- Fills the space between a derailleur's pivot bolt and the torsion spring round it, so that the coil has a smooth bearing along its whole length.
- Bolt shank: 5.95 mm, steel.
- Coil: 8.4 mm inside with the cage at its inner stop, and 8.24 mm when wound 30° further. Coils vary by about 0.25 mm.
- Length between the neighbouring faces: 11.8 mm.
- The spring's legs push the coil sideways onto the sleeve, and it rubs there at every shift. The coil must never lock.
- Wet, gritty and hard to reach with oil.
- 50,000 a year.

A coil closes as it is wound, so the sleeve must suit the smallest coil at full stroke, not the one at rest. That is about 8.24 − 0.25 = 8.0 mm. With 7.5 mm outside, half a millimetre stays free; a tight sleeve would lock the coil and overload its wire.

Acetal slides on steel without oil and doesn't rust. The bore is 6.2 mm, a quarter of a millimetre over the shank, so the sleeve can turn with whichever part drags it. That leaves a wall of 0.65 mm, enough for a piece that is only squeezed between wire and bolt.

It is cut from tube to 11.4 mm, which leaves 0.4 mm of end play. There are no flanges, as the neighbouring faces keep it in place.

The part in FreeCAD (millimetres):

```python
"""Sleeve."""

import FreeCAD as App
import Part
from FreeCAD import Vector

END_PLAY = 0.2
BOSS_X = 2.6
CHEEK_IN = BOSS_X - END_PLAY
OUTER_T = 1.8
BEND_R = 1
NECK = 0.7, 13.2  # x of the front and rear edges of the strip that joins the cage's two plates
EAR_XS = (NECK[0] - BEND_R - OUTER_T, NECK[1] + BEND_R)
SLEEVE = 7.5, 6.2, EAR_XS[1] - CHEEK_IN - 2 * END_PLAY  # outside, bore, length


def ring(outside, bore, length):
    return Part.makeCylinder(outside / 2, length).cut(Part.makeCylinder(bore / 2, length))


result = ring(*SLEEVE)
Part.show(result)
```
